This flat connector ties the members of a portal frame where they butt together.

- Eight per portal join an upper post to a lower leg, both 80 mm square, on two neighbouring outer faces of each joint.
- Four more lie on top of the corners, where an 80 mm wide beam meets an 80 mm wide tie at right angles.
- Every member has slots for M8 nuts, 20 mm in from each edge of its face.
- On the legs the plates go on first and must then locate the post.
- Worst load: about 100 N m of bending at a post joint, when the carriage runs into its end stop.
- Indoors. 240 a year.

One plate can serve both kinds of joint if its holes suit slots that run either way. Measured from the butt line, the beam's outer slot lies 60 mm away, so I put the holes 60 mm to either side of the line and 40 mm apart across it. That gives a plate of 80 x 160 mm with four 9 mm holes, the same whichever way it is turned.

It is laser-cut from 5 mm S235, tumbled and powder coated. At the post joint the two screws of the plate in the plane of bending work 20 and 60 mm from the edge on which the joint pivots: 100 / 0.08 = 1,250 N each. An M8 tightened to 20 N m clamps with about 12 kN and holds some 1.9 kN by friction. Corners have a 3 mm radius.

The part in CadQuery (millimetres):

```python
"""Joining plate."""

import cadquery as cq

CLEAR = {3: 3.4, 4: 4.5, 5: 5.5, 6: 6.6, 8: 9, 10: 11, 12: 13.5}
POST = 80
PLATE_T = 5
JOINER_L = 160
JOINER_HOLES = [(u, v) for u in (20, 60) for v in (20, JOINER_L - 20)]

plate = (
    cq.Workplane("XY")
    .box(POST, JOINER_L, PLATE_T, centered=False)
    .edges("|Z")
    .fillet(3)
)
holes = (
    cq.Workplane("XY")
    .pushPoints(JOINER_HOLES)
    .circle(CLEAR[8] / 2)
    .extrude(PLATE_T)
)

result = plate.cut(holes)
```
